- Job: keep plates and bowls from sliding on a tray while a robot brakes from 0.8 m/s within 0.23 m, or stands on a 5 degree ramp.
- The tray's floor is 491 × 404 mm between its walls, measured from the tray's centre. Its corners have a 65.5 mm radius. The front edge has a notch, 30 mm deep, 186 wide at the mouth and 118 at the root.
- Where floor and wall meet there is a 2.5 mm fillet. The wall is 5 mm high, and some of it must stay free to hold spills.
- Up to 10 kg of crockery, some of it hot and wet.
- Staff take it out, wash it and lay it back several times a day. Sauce must come off with a cloth.
- 12,000 a year.

Braking takes 0.8² / (2 × 0.23) = 1.4 m/s², so with the ramp the crockery needs a grip of about 0.23. Silicone gives that, stands hot dishes and washing, and lies flat by its own weight, so it needs no fixing.

The pad is 1.5 mm thick, which leaves 3.5 mm of wall above it for spills. Its outline follows the tray's at 5.5 mm from the wall, so `PAD_INSET`, which counts from the outside of the tray's 2.5 mm wall, is 8. Over the pad's length of 480 mm, moulded silicone varies by about 0.5%, or 2.4 mm, and it grows by another 2.9 mm when hot dishes warm it by 20 degrees. That is 2.7 mm at each end. An edge at 2.7 mm from the wall, just 0.2 mm clear of the 2.5 mm fillet, would ride up the fillet as far as the wall. At 5.5 mm the edge is still 2.8 mm from the wall when the pad is at its largest.

Fine ribs give liquid somewhere to go under a wet plate. Between them run V grooves, 3.5 mm wide and only 0.4 deep, every 6 mm from front to rear. A cloth reaches the bottom of such a groove, and 1.1 mm of silicone remains below it. A plain 10 mm border closes the grooves' ends and makes the rim tougher to handle.

It is pressed in a shut mould, with a plain underside.

The model, in build123d:

```python
"""Tray pad."""

from build123d import *

TRAY_L = 496
TRAY_W = 409
TRAY_CORNER = 68
TRAY_NOTCH = (92, 58, 30)  # half width at the mouth and at the root, depth
PAD_T, PAD_INSET, PAD_BORDER, PAD_PITCH, PAD_GROOVE = 1.5, 8, 10, 6, (3.5, 0.4)  # fine ribs inside a plain border; the V between them is shallow enough to wipe out
UP = (0, 0, 1)


def tray_outline(inset=0):
    mouth, root, depth = TRAY_NOTCH
    w, l = TRAY_W / 2, TRAY_L / 2
    with BuildSketch() as sketch:
        Polygon((-w, -l), (-mouth, -l), (-root, depth - l), (root, depth - l), (mouth, -l), (w, -l), (w, l), (-w, l), align=None)
        fillet([v for v in sketch.vertices() if abs(v.X) > w - 1], TRAY_CORNER)
        fillet([v for v in sketch.vertices() if abs(v.X) < mouth + 1], 25)
        if inset:
            offset(amount=-inset)
    return sketch.face()


w, depth = PAD_GROOVE
with BuildPart() as grooves:
    with BuildSketch(Plane.XZ):
        with GridLocations(PAD_PITCH, 0, int((TRAY_W - 2 * PAD_INSET - 2 * PAD_BORDER) / PAD_PITCH), 1):
            Polygon((0, PAD_T - depth), (w / 2, PAD_T), (-w / 2, PAD_T), align=None)
    extrude(amount=TRAY_L / 2, both=True)
    extrude(tray_outline(PAD_INSET + PAD_BORDER), 2 * PAD_T, dir=UP, mode=Mode.INTERSECT)
with BuildPart() as part:
    extrude(tray_outline(PAD_INSET), PAD_T, dir=UP)
    add(grooves.part, mode=Mode.SUBTRACT)

result = part.part
```
